Each arm of a washing drone is a tube with a 20 mm bore, and its wiring leaves at the motor end, where this part has to keep spray out of the tube and stop the wires from chafing on the edge. The harness is a braided bundle about 5 mm across on the tube's axis, already pulled through with connectors on its ends when the part is fitted, and the part sits wholly inside the bore, 2 mm back from the tube's end. It sees vibration and water but no steady pull; the yearly need is 480.

The connectors are already on, so the part cannot be threaded over the harness. It has to open sideways. I cut a disc from 5 mm EPDM sheet by laser, with a 5.2 mm hole for the bundle and a 0.3 mm slit from the hole to the rim. The fitter spreads the slit, closes the disc round the wires and pushes it in. The disc is 20.8 mm across, so the 20 mm bore squeezes it by 0.4 mm all round. That holds it by friction and presses the slit shut. Flat sheet has no lip or flange, but none is needed inside a plain bore, and it saves a mould.

CAD program (build123d, mm):

```python
"""Tube bung."""

import math
from build123d import *

CUT = Mode.SUBTRACT
RUBBER_GRIP = 0.8
TUBE_BORE = 20
BUNG_T, BUNG_HOLE, BUNG_SLIT = 5, 5.2, 0.3  # slit, to go round the harness once it is pulled in


def outline(corners, r=0):
    """A face through corners (x, y) or (x, y, radius)."""
    arcs = []
    for before, here, after in zip([corners[-1], *corners], corners, [*corners[1:], corners[0]]):
        p, radius = Vector(*here[:2]), here[2] if len(here) > 2 else r
        a, b = (Vector(*before[:2]) - p).normalized(), (Vector(*after[:2]) - p).normalized()
        half = math.radians(a.get_angle(b)) / 2
        arcs.append([p + a * (radius / math.tan(half)), p + (a + b).normalized() * (radius / math.sin(half) - radius), p + b * (radius / math.tan(half))] if radius else [p])
    edges = []
    for arc, following in zip(arcs, [*arcs[1:], arcs[0]]):
        if len(arc) > 1:
            edges.append(Edge.make_three_point_arc(*arc))
        if (following[0] - arc[-1]).length > 1e-6:
            edges.append(Edge.make_line(arc[-1], following[0]))
    return Face(Wire(edges))


def box_corners(x0, x1, y0, y1):
    return [(x0, y0), (x1, y0), (x1, y1), (x0, y1)]


def prism(corners, z0, z1, r=0, mode=Mode.ADD, on=Plane.XY):
    extrude(on.offset(z0) * outline(corners, r), amount=z1 - z0, dir=on.z_dir, mode=mode)


def slab(x0, x1, y0, y1, z0, z1, r=0, mode=Mode.ADD, on=Plane.XY):
    prism(box_corners(x0, x1, y0, y1), z0, z1, r, mode, on)


def turned(profile, mode=Mode.ADD, on=Plane.XY):
    """Revolves corners (radius, height) about the normal of the plane."""
    revolve(on * (Plane.XZ * outline(profile)), Axis(on.origin, on.z_dir), mode=mode)


def ring(outer, inner, z0, z1, mode=Mode.ADD, on=Plane.XY):
    turned(box_corners(inner / 2, outer / 2, z0, z1), mode, on)


bore = TUBE_BORE

with BuildPart() as bung:
    ring(bore + RUBBER_GRIP, BUNG_HOLE, 0, BUNG_T)
    slab(-BUNG_SLIT / 2, BUNG_SLIT / 2, -bore, 0, 0, BUNG_T, mode=CUT)

result = bung.part
```
